Two frame plates must be held apart, and a pair of track rollers must turn between them on the same piece.

- Datum: midway between the plates. Their inner faces are 116 mm apart; each is 6 mm thick with an 8 mm hole.
- Each roller has two bearings of 12 mm bore, 5 mm wide. The inner ones begin 7 mm from the datum and the outer ones end 57 mm from it.
- Track horns pass through the middle 13 mm, their tips 10 mm below the axis.
- Worst load: 1.6 kN, shared by the two rollers.
- Water and grit reach it.
- The rod is screwed to the inner plate first, and must not turn meanwhile; the outer plate comes off for track changes.
- 16,000 a year.

The rod is an axle and a spacer at once, turned from 303 stainless because it can't be painted under bearings.

The journals are 11.98 mm, a sliding fit in the rings. Each bearing carries 400 N, so the bending moment is 800 x 50.5 - 400 x 45 = 22,400 N mm, or 133 MPa, below the steel's yield of about 200.

A 14 mm collar, 14 mm long, sets the inner bearings apart and passes 3 mm over the horns. Two flats on it, 13 mm across, take a spanner while the inner plate's screw is tightened.

The journals end in shoulders 116 mm apart that set the plates' spacing. Spigots of 7.92 mm enter the plates by only 4 of their 6 mm, so a screw and washer clamp the plate and not the rod's end. Each end is tapped M5, 14 mm deep.

The part in CadQuery (millimetres):

```python
"""Tie rod."""

import cadquery as cq

GUIDE_GAP = 13  # the horns run between the two halves of every drum and roller
PLATE_T, INNER_X, OUTER_X = 6, 58, 180  # each plate's face toward the body
SPAN = OUTER_X - INNER_X - PLATE_T
BEARINGS = {"6004": (20, 42, 12, 27), "6902": (15, 28, 7, 19.2), "6801": (12, 21, 5, 14.9)}  # sealed: bore, outside, width, inner ring
ROLLER_BEARING = BEARINGS["6801"]
SHAFT_PLAY = 0.02
ROLLER_RECESS = 0.5
ROD_COLLAR, ROD_FLATS, ROD_SPIGOT, ROD_SPIGOT_L, ROD_TAP = 14, 13, 8, 4, (5, 14, 17)  # the tie rods are the rollers' axles
TAP_DRILL = {4: 3.3, 5: 4.2, 6: 5, 8: 6.8, 10: 8.5}


def turned(points, z=0):
    """A profile of (radius, z) turned about Z."""
    return cq.Workplane("XZ", origin=(0, 0, z)).polyline(points).close().revolve(360, (0, 0), (0, 1))


def drilled(d, thread, depth, z):
    """A blind tapped hole that runs down from the given z."""
    tap_drill = TAP_DRILL[d]
    return turned([(0, 0), (d / 2, 0), (d / 2, -thread), (tap_drill / 2, -thread), (tap_drill / 2, -depth), (0, -depth - 0.3 * tap_drill)], z)


ROD_END, ROD_SEAT = SPAN / 2 + ROD_SPIGOT_L, GUIDE_GAP / 2 + ROLLER_RECESS

r, spigot = (ROLLER_BEARING[0] - SHAFT_PLAY) / 2, (ROD_SPIGOT - 0.08) / 2
half = [(ROD_COLLAR / 2, ROD_SEAT), (r, ROD_SEAT), (r, SPAN / 2 - 0.4), (r - 0.4, SPAN / 2), (spigot, SPAN / 2), (spigot, ROD_END - 0.4), (spigot - 0.4, ROD_END), (0, ROD_END)]
tapped = drilled(*ROD_TAP, ROD_END)

result = (
    turned([(x, -z) for x, z in half[::-1]] + half)
    .intersect(cq.Workplane("XY").box(ROD_FLATS, 2 * ROD_COLLAR, 2 * ROD_END))  # flats on the collar for a spanner
    .cut(tapped)
    .cut(tapped.mirror("XY"))
)
```
